Where a servo's lead leaves the housing, it needs a guard against chafing and tugging. Three round cores, 1.4 mm each, lie side by side and pass through a notch 7.0 mm wide and 6.0 mm high in the lower edge of a ribbed aluminium end wall, which measures 2.4 mm from its inner face to an outer arc of 31.55 mm radius. At the notch its upright cooling ribs, 0.9 mm wide at 2.5 mm pitch, end 0.2 mm inside that arc, and between them the wall is 1.4 mm thick. A cover's flat rim closes the notch from below, and the cores run 3.0 mm above that rim. Inside, a circuit board ends 5.1 mm from the wall's outer arc. The car shakes, grease is near, and no water rating is asked. Quantity: 10,000 a year.

Grease nearby and a need to grip point to NBR rubber, pressed in a mould.

The neck is 7.8 x 6.8 mm for a 7.0 x 6.0 mm notch. Notch and cover squeeze it by 10 to 12%, and that squeeze holds the cores. They run in a flat passage 4.2 x 1.4 mm, its middle 3.0 mm above the base, formed by a blade that draws out of the mould.

A 9 x 8 mm flange inside, 1.3 mm thick, stops the grommet from being pulled out. A nose of the same outline outside, 2.0 mm long with a 0.4 mm chamfer, keeps the cores off the notch's edge. Between them lie 2.8 mm, which is 0.4 mm more than the wall's full 2.4 mm, because the curved wall reaches 0.35 mm further in at the flange's edges. The nose stands 0.2 mm off the nearest ribs, which does no harm, as the squeezed neck holds the grommet in place. The inner flange ends 1.0 mm short of the board.

The model, in FreeCAD:

```python
"""Grommet. Its origin lies on the bottom cover's rim, on the outer arc of the end wall."""

import FreeCAD as App
import Part
from FreeCAD import Vector

CASE_END_WALL = 2.4
NOTCH_W, NOTCH_H = 7.0, 6.0  # lead exit
GROMMET_FLANGE, GROMMET_FLANGE_T, GROMMET_NOSE_L, GROMMET_SQUEEZE = 2.0, 1.3, 2.0, 0.8  # squeezed 10 to 12%, which grips the lead
CORE_D = 1.4
GROMMET_IN = -CASE_END_WALL - 0.4 - GROMMET_FLANGE_T


def lead_passage(length):
    r = CORE_D / 2
    x = 3 * CORE_D / 2 - r
    z = NOTCH_H / 2
    a, b = Vector(-x, -length, z - r), Vector(x, -length, z - r)
    c, d = Vector(x, -length, z + r), Vector(-x, -length, z + r)
    slot = Part.Wire([
        Part.LineSegment(a, b).toShape(),
        Part.Arc(b, Vector(x + r, -length, z), c).toShape(),
        Part.LineSegment(c, d).toShape(),
        Part.Arc(d, Vector(-x - r, -length, z), a).toShape(),
    ])
    return Part.Face(slot).extrude(Vector(0, 2 * length, 0))


blocks = []
for start, end, more in ((GROMMET_IN, GROMMET_IN + GROMMET_FLANGE_T, GROMMET_FLANGE), (GROMMET_IN, 0, GROMMET_SQUEEZE), (0, GROMMET_NOSE_L, GROMMET_FLANGE)):
    width = NOTCH_W + more
    block = Part.makeBox(width, end - start, NOTCH_H + more, Vector(-width / 2, start, 0))
    blocks.append(block.makeFillet(0.5, [e for e in block.Edges if e.BoundBox.YLength > 0.1]))

grommet = blocks[0].multiFuse(blocks[1:]).removeSplitter()
grommet = grommet.makeChamfer(0.4, [e for e in grommet.Edges if e.CenterOfMass.y > GROMMET_NOSE_L - 0.001])
grommet = grommet.cut(lead_passage(10))

result = grommet
Part.show(result)
```
